Flange bearings on the outside of an acrylic feed hopper carry the belt's rollers, and must be loosened and shifted from outside to tension the belt. This part takes the bearing's two M4 bolts on the inside of the 4 mm wall, where no spanner reaches. The bolts are 36.5 mm apart, centred on the shaft. A 24 mm roller collar turns round the same centre and ends 2 mm from the wall, and at the roller that is shifted the wall's bolt slots allow 3 mm of travel each way. The other roller's centre is 17 mm from the inner face of the hopper's acrylic end wall. The bearing's flange is 4.5 mm thick and the bolts are 16 mm long, with a dry nylon patch that keeps them from working loose; they are tightened to 0.6 N m beyond the patch's drag. Acrylic cracks under concentrated pressure. The place is damp and dusty, and 40 are needed a year.

One plate with both threads cannot turn, so it needs no spanner, and it slides along with its bearing. It is laser-cut from 3 mm 304 stainless, which resists the damp and gives about four turns of M4 thread. The two holes are drilled and tapped in a jig.

The middle is a 32 mm disc with a 26 mm hole, which clears the turning collar by 1 mm all round. Two 12 mm wide ears carry the threads and leave 4 mm of metal beyond each.

The end wall sets the disc's size: at the roller that is not shifted, a 34 mm disc would just reach it with its 17 mm radius, and a little play in the bolt holes would press the steel edge against the acrylic. At 32 mm there is a gap of 1 mm, and the ring is still 3 mm wide.

At 0.6 N m a bolt pulls about 750 N. Two of them on roughly 360 mm² of contact, with the wall's slots taken off, press the acrylic with about 4 MPa. Flange, wall and plate add up to 11.5 mm, so a 16 mm bolt fills the thread.

The part in build123d (millimetres):

```python
"""Nut plate. Lies round a roller's hub inside the wall and takes both bolts of its bearing, so that the belt is tensioned and tracked from outside."""

from build123d import *

HUB_D = 24
NUT_PLATE_T, NUT_PLATE_D, NUT_PLATE_EAR = 3, 32, 12  # the disc clears the hopper's end wall by 1
KFL_BOLTS = 36.5
Z = Vector(0, 0, 1)
ADD, CUT = Mode.ADD, Mode.SUBTRACT
LOW = (Align.CENTER, Align.CENTER, Align.MIN)


def both(size):
    return -size / 2, size / 2


def seat(at, way, across=None):
    """A place with its z along way, and its x along across."""
    return Plane(origin=at, z_dir=way, x_dir=across).location


def boss(at, way, d, length, mode=ADD):
    with Locations(seat(at, way)):
        Cylinder(d / 2, length, align=LOW, mode=mode)


def bore(at, way, d, depth, lead=0):
    """A hole from at along way; lead chamfers its mouth."""
    boss(at, way, d, depth, CUT)
    if lead:
        with Locations(seat(at, way)):
            Cone(d / 2 + lead, d / 2, lead, align=LOW, mode=CUT)


with BuildPart() as plate:
    with BuildSketch():
        Circle(NUT_PLATE_D / 2)
        SlotCenterToCenter(KFL_BOLTS, NUT_PLATE_EAR)
        Circle(HUB_D / 2 + 1, mode=CUT)
    extrude(amount=NUT_PLATE_T)
    for x in both(KFL_BOLTS):
        bore((x, 0, 0), Z, 4, NUT_PLATE_T)

result = plate.part
```
